The squeegee of a floor-cleaning robot has two blades with suction between them, and this is the one in front: water on the floor must get past it, while a 25 mm bore line draws air at up to 10 kPa below the room's pressure. It bears on the concave front face of a bar, an arc of 312 mm radius reaching 59.5 degrees each side, from 32 to 52 mm above the floor. The bar has M4 threads 42 mm up, at 8.9, 28.6 and 51.8 degrees each side, and a clamp strip covers 33 to 51 mm. At each end a gap of 14 mm is left between the two blades, open from the floor to the bar. Support wheels let the bar sink 3 mm before they carry. It drags over wet grit at 1 m/s, and the robots take 1,000 a year when new.

The blade must bend, spring back and resist tearing by grit, so it is 3 mm natural rubber. It is cut flat on a steel-rule die, about 645 mm long, and takes its curve from the bar. Oil swells natural rubber, which is acceptable in a part that is replaced.

It is 51.5 mm high: from the floor to just under the bar's top, with 32 mm free below the bar to bend. Six 5 mm holes match the threads with some play, since rubber stretches as it is fitted.

Eight notches in the lower edge, 6 mm wide and 8 mm high, let the water in. They open 384 mm², less than the line's 491 mm², which alone would make the air fastest at the floor, where it must pick up water. When the bar has sunk 3 mm, the bent rubber leans about 34 degrees at its foot and the notches stand 6.6 mm high, so about 320 mm² remain.

Left open, the ends would spoil this: each is 14 mm wide and 32 mm high, so with the notches some 1,280 mm² would be open, and the air would be slower at the floor than in the line. The bar's designer is therefore asked for a flap of the same 3 mm rubber across each end, held by two M4 screws with washers, 37 and 47 mm up in the middle of the bar's end. This blade stops level with the bar's end, so that the flap lies against its edge.

The floor drags the flap back against the edges of both blades, where it can't bend, so it reaches from 3 to 51.5 mm up and just meets the floor when the bar has sunk. By then the feet of both blades have leaned about 13 mm outward, so the flap covers the gap, both blades and 13 mm beyond the rear one: 14 + 2 × 3 + 13 = 33 mm. One notch like these, 13 mm outward of the screws, lets in the water there. With the flaps, the ten notches leave about 320 + 2 × 48 = 416 mm² open, still less than the line.

CAD program (CadQuery, mm):

```python
"""Front blade. Notches let the water in."""

from math import cos, radians, sin
import cadquery as cq

BAR_FRONT_R = 312
BAR_FRONT_Y = -50
BAR_FRONT_ANGLE = 59.5
BAR_Z = 32
BAR_T = 20
BLADE_T = 3
BAR_TOP = BAR_Z + BAR_T
FRONT_BLADE_SCREWS = (-0.87, -0.48, -0.15, 0.15, 0.48, 0.87)  # shares of the half angle
BLADE_NOTCHES, NOTCH_W, NOTCH_H = (-0.7, -0.5, -0.3, -0.1, 0.1, 0.3, 0.5, 0.7), 6, 8


def on_arc(radius, angle, centre=0, z=0):
    return (radius * sin(radians(angle)), centre + radius * cos(radians(angle)), z)


def between_arcs(outer, inner):
    """A sketch between two arcs (radius, half angle, centre)."""
    a, b = ([on_arc(radius, share * angle, centre)[:2] for share in (-1, 0, 1)] for radius, angle, centre in (outer, inner))
    return cq.Workplane("XY").moveTo(*a[0]).threePointArc(a[1], a[2]).lineTo(*b[2]).threePointArc(b[1], b[0]).close()


t = BLADE_T
z1 = BAR_TOP - 0.5

radius, angle, centre = BAR_FRONT_R, BAR_FRONT_ANGLE, BAR_FRONT_Y
strip = between_arcs((radius - t, angle, centre), (radius, angle, centre)).extrude(z1)

for share in FRONT_BLADE_SCREWS:
    place = cq.Plane(
        origin=on_arc(radius - 6, share * angle, centre, BAR_Z + BAR_T / 2),
        xDir=(0, 0, 1),
        normal=on_arc(1, share * angle),
    )
    strip = strip.cut(cq.Workplane(place).circle(5 / 2).extrude(7))

notch = cq.Workplane("XY", origin=(0, centre + radius, 0)).box(NOTCH_W, 4 * t, NOTCH_H, centered=(True, True, False))
for along in BLADE_NOTCHES:
    strip = strip.cut(notch.rotate((0, centre, 0), (0, centre, 1), -along * angle))

result = strip
```
